A fixed internal gear is needed for the first stage of a finger drive, 200 a year. A gear of 39 teeth rolls inside it on a throw of 0.27 mm: module 0.3, pressure angle 20 degrees, profile shift -0.7, 11.6 mm outside, 1.7 mm wide. One orbit must move that gear on by one tooth.

The ring is dropped into a split housing whose groove is 14.4 mm in diameter and 2 mm wide. In the split plane, on both sides of the axis, the groove has a notch 1.1 mm high that reaches 8 mm from the axis. Seen square to the split, the notch's corners have a 0.6 mm radius. The ring must not turn under 0.18 N m at peak. It runs in grease, indoors.

One tooth per orbit means 40 teeth here. They are shifted by +0.3, with an 11.5 mm tip and a 12.5 mm root diameter, so that the rolling gear's tips pass clear on the far side.

Two round-ended tabs, 0.9 mm wide and reaching 7.9 mm from the axis, sit in the notches and stop the ring from turning. They bear on the notches' edges, 7.2 mm from the axis, so at peak each takes about 180 / (2 × 7.2) = 12.5 N. Their roots are relieved with a 0.6 mm radius to clear the housing's edges. The bare steel does so by 0.031 mm, and the coated roots by 0.016 mm. With tabs 1 mm wide the bare steel would clear by only 0.007 mm, and the coat would overlap the edges by 0.008 mm.

The ring is milled from pre-tempered 42CrMo4 and the teeth are broached straight through, so no hardening follows to distort the thin rim, which is under 1 mm. A PTFE coat of 0.015 mm covers all but the teeth. The steel is cut under size for it, 14.34 mm by 1.87 mm, which leaves 0.03 mm of play on the diameter and 0.1 mm in width.

CAD program (CadQuery, mm):

```python
"""Ring gear."""

from math import acos, cos, degrees, pi, radians, sin, tan
import cadquery as cq

GAP = 0.1  # between what moves and what stands
PLAY = 0.03  # sliding fits
SMALL_R = 0.6  # the smallest inside corner
PRESSURE_ANGLE = 20
GEAR_MODULE = 0.3
RING_TEETH = 40
RING_D, RING_W, RING_EDGE_R = 14.4, 2, 0.4
RING_COAT = 0.015  # PTFE on all but the teeth; rim and faces are cut under size by it
RING_RIM_D, RING_T = RING_D - PLAY - 2 * RING_COAT, RING_W - GAP - 2 * RING_COAT
RING_TIP_D, RING_ROOT_D, RING_SHIFT = 11.5, 12.5, 0.3
TAB_W, TAB_TIP = 0.9, 7.9  # at 1 mm wide, the coated roots would foul the housing's edges


def polar(r, angle):
    return (r * cos(radians(angle)), r * sin(radians(angle)))


def flank(module, teeth, r, shift=0, backlash=0):
    """Half the angle that an involute tooth spans at radius r."""
    involute = lambda a: tan(a) - a
    alpha = radians(PRESSURE_ANGLE)
    base_r = module * teeth / 2 * cos(alpha)
    return degrees((pi / 2 + 2 * shift * tan(alpha) - backlash / module) / teeth + involute(alpha) - involute(acos(min(1, base_r / r))))


def toothed(module, teeth, root_r, tip_r, shift=0, backlash=0, start=0, rounding=0.4):
    """The outline of a gear with a tooth at the angle start; the roots are rounded over a part of the module."""
    foot_r = root_r + rounding * module
    mid_r = (foot_r + tip_r) / 2
    foot, mid, tip = [flank(module, teeth, r, shift, backlash) for r in (foot_r, mid_r, tip_r)]
    step = 360 / teeth
    gear = cq.Workplane("XY").moveTo(*polar(foot_r, start - foot))
    for k in range(teeth):
        at = start + k * step
        gear = (
            gear.threePointArc(polar(mid_r, at - mid), polar(tip_r, at - tip))
            .threePointArc(polar(tip_r, at), polar(tip_r, at + tip))
            .threePointArc(polar(mid_r, at + mid), polar(foot_r, at + foot))
            .threePointArc(polar(root_r, at + step / 2), polar(foot_r, at + step - foot))
        )
    return gear.close()


def ring_outline():
    """The rim with its two round tabs; their roots are relieved to clear the housing's edges."""
    r, tab_r = RING_RIM_D / 2, TAB_W / 2
    tab = cq.Vector(TAB_TIP - tab_r, 0)
    relief = tab + cq.Vector(0, tab_r + SMALL_R)
    # A wide arc leads from the relief back to the rim.
    blend_r = r / 2
    reach, near, far = relief.Length, r - blend_r, blend_r + SMALL_R
    angle = degrees(acos(relief.x / reach) + acos((reach ** 2 + near ** 2 - far ** 2) / (2 * reach * near)))
    blend = cq.Vector(*polar(near, angle))
    b = blend + (relief - blend).normalized() * blend_r
    c = cq.Vector(*polar(r, angle))
    rim = cq.Workplane("XY").moveTo(tab.x, -tab_r)
    for s in (1, -1):
        rim = (
            rim.threePointArc((s * TAB_TIP, 0), (s * tab.x, s * tab_r))
            .radiusArc((s * b.x, s * b.y), SMALL_R)
            .radiusArc((s * c.x, s * c.y), -blend_r)
            .threePointArc((0, s * r), (-s * c.x, s * c.y))
            .radiusArc((-s * b.x, s * b.y), -blend_r)
            .radiusArc((-s * tab.x, s * tab_r), SMALL_R)
        )
    return rim.close()


def ring_teeth():
    return toothed(GEAR_MODULE, RING_TEETH, RING_TIP_D / 2, RING_ROOT_D / 2, RING_SHIFT, start=180 / RING_TEETH, rounding=0)


ring = ring_outline().extrude(RING_T).faces("|Z").edges().fillet(RING_EDGE_R)
result = ring.cut(ring_teeth().extrude(RING_W))
```
